- Job: the pin on which a sprung wheel arm of a floor-cleaning robot swings, 6° one way and 6.5° the other.
- Datum: the outer face of the fixed fork, measured inward. The fork's cheeks lie at 0 to 9.2 mm and 30.8 to 40 mm; both are bored 10.00 mm.
- Between them sits the arm, 19.05 mm wide. It turns on two polymer plain bearings, bore 10.03 mm, each 8 mm deep in the arm, with a 1 mm flange outside it.
- Worst load from the arm: 120 N across the pin, plus a tilting moment of 8 N·m, because the wheel runs beside the arm.
- The fork's cheeks take side thrust.
- Once the drive is out of the robot, dealers must be able to draw the pin outward with hand tools.
- Indoors, on floors that are sometimes wet.
- 2,000 a year.

The moment puts 8 / 0.0308 = 260 N on each cheek, and half of the direct load adds 60 N. From the middle of a cheek to the middle of the nearer bearing is 9.4 mm, so the pin bends with 320 × 9.4 = 3.0 N·m. At 9.96 mm diameter that is 31 MPa, little for stainless steel 303, which also stands wet floors.

The pin is turned from bar. Its 9.96 mm shank slides into the 10.00 mm bores by hand and leaves 0.07 mm in the bearings. A head of 12.4 x 3 mm stops it at the outer face.

Beyond the inner face, a groove 8 mm in diameter and 1.1 mm wide takes a 1 mm snap-on clip. It begins 40.4 mm from the head, which leaves 0.5 mm of end play. The groove lies outside the cheeks, where the pin does not bend. A 0.8 mm chamfer leads the end through four bores.

CAD program (CadQuery, mm):

```python
"""Pivot pin. The fork's outer face is at z = 0, and inward is -z."""

import cadquery as cq

PIN_D = 10
FORK_W = 40

PIN_GROOVE = (4, -FORK_W - 1.5, -FORK_W - 0.4)  # radius, from, to; for a DIN 6799 clip


def ring(inner, outer, z0, z1):
    return (
        cq.Workplane("XY", origin=(0, 0, z0))
        .circle(outer)
        .circle(inner)
        .extrude(z1 - z0)
    )


def pivot_pin_outline():
    r, end = PIN_D / 2 - 0.02, -FORK_W - 4.5
    return [(0, end), (r - 0.8, end), (r, end + 0.8), (r, 0), (6.2, 0), (6.2, 2.5), (5.7, 3), (0, 3)]


result = (
    cq.Workplane("XZ")
    .polyline(pivot_pin_outline())
    .close()
    .revolve(360, (0, 0, 0), (0, 1, 0))
    .cut(ring(PIN_GROOVE[0], PIN_D, *PIN_GROOVE[1:]))
)
```
